Each corner of a freestanding solvent bench stands on a bought levelling foot, and this part joins the foot to the frame.

Above it is a square tube rail, 38 mm wide with 3 mm walls and 5 mm corner radii. The rail's underside is 36 mm above the floor. An 18 mm hole in it, centred 30 mm from the rail's end, lets the foot's stem rise inside.

The foot has an M16 x 2 stem, a 46 mm pad whose top is 10 mm above the floor, and an 8 mm lock nut that tightens upward against your part. Part and nut share the 26 mm between rail and pad. Nothing may stick out past the rail's end or sides.

When the full bench rocks onto two feet, one foot carries about 1.8 kN. The floor is wiped and may see solvent. We need 160 a year.

The rail's 3 mm wall would hold only a turn and a half of an M16 x 2 thread, and the stem would rock in it. A solid block gives the thread its length: 16 mm, or eight turns. With the 8 mm lock nut that uses 24 of the 26 mm available. The thread is lightly loaded, at 1,800 N / (π × 14 × 16 mm) = 2.6 MPa.

The block is 38 mm wide, like the rail, and 60 mm long, with the hole in the middle. That puts its outer end flush with the rail's end and leaves 22 mm of metal between the hole and each end, so welds there stay clear of the thread.

It is 304, which welds to the frame and does not rust on a wet floor. Sawing flat bar to length, then drilling and tapping one through hole, is all the work it needs.

CAD program (CadQuery, mm):

```python
"""Foot plate."""

import cadquery as cq

TUBE = 38
FOOT_PLATE = (60, TUBE, 16)

result = (
    cq.Workplane("XY")
    .box(*FOOT_PLATE, centered=(True, True, False))
    .faces(">Z")
    .workplane()
    .hole(16)
)
```
